An air brake times a camera's leaf shutter, and this is its moving part. Measured from the closed end, the brass cylinder is relieved to 7.2 mm for the first 4.2 mm, then bored 7 mm to its mouth at 11.7 mm. A lever's 2 mm cross pin pushes the part in with about 1 N. The pin's near side travels from 17.0 to 13.2 mm and wanders 0.2 mm off the axis. A coil spring, 2 mm across and 4.2 mm long when solid, stands on the closed end and returns the part. From the full stroke the air should take a little over 1 s to escape, as a bleed screw can only shorten it; shorter strokes must be much faster. No oil is allowed near the blades. One goes into each of 200 cameras a year.

Leakage past a close fit grows with the cube of the gap, so doubling the play lets out eight times the air. That makes the fit the whole job. I turn the piston from stainless steel, which runs dry against brass without rusting, then grind it and lap it to its own cylinder.

Only the first 2.5 mm, the land, is close: 6.994 mm, or 0.006 mm of play. Over the next 4 mm it tapers to a skirt of 6.95 mm, which guides it with little drag. At full stroke nearly all of the land is in the 7 mm bore and throttles the air. Further in, it enters the relief and the air escapes faster, so short strokes are quick.

The length is 13 mm, which leaves 0.2 mm at the closed end. A hole 2.2 mm across and 6.5 mm deep takes the spring, which could not fit in that gap even when solid. A nose 4 mm across meets the pin and allows for its wander.

CAD program (CadQuery, mm):

```python
"""Piston. Runs dry, lapped to suit its bore. The further it stands back, the more of its taper and land leave the bore's relief and throttle the air."""

import cadquery as cq

BORE = 7
PISTON_L, PISTON_NOSE, PISTON_LAND, PISTON_TAPER, LAND_PLAY, SKIRT_PLAY, PISTON_HOLE, PISTON_HOLE_D = 11.5, 1.5, 2.5, 4, 0.006, 0.05, 6.5, 2.2


def turned(*points):
    """A half section of (radius, z) corners, revolved."""
    return cq.Workplane("XZ").polyline(points).close().revolve(360, (0, 0, 0), (0, 1, 0))


land, skirt, hole, top = (BORE - LAND_PLAY) / 2, (BORE - SKIRT_PLAY) / 2, PISTON_HOLE_D / 2, PISTON_L + PISTON_NOSE
piston = turned(
    (0, PISTON_HOLE),
    (hole, PISTON_HOLE),
    (hole, 0),
    (land, 0),
    (land, PISTON_LAND),
    (skirt, PISTON_LAND + PISTON_TAPER),
    (skirt, PISTON_L),
    (2, PISTON_L),
    (2, top),
    (0, top),
)

result = piston
```
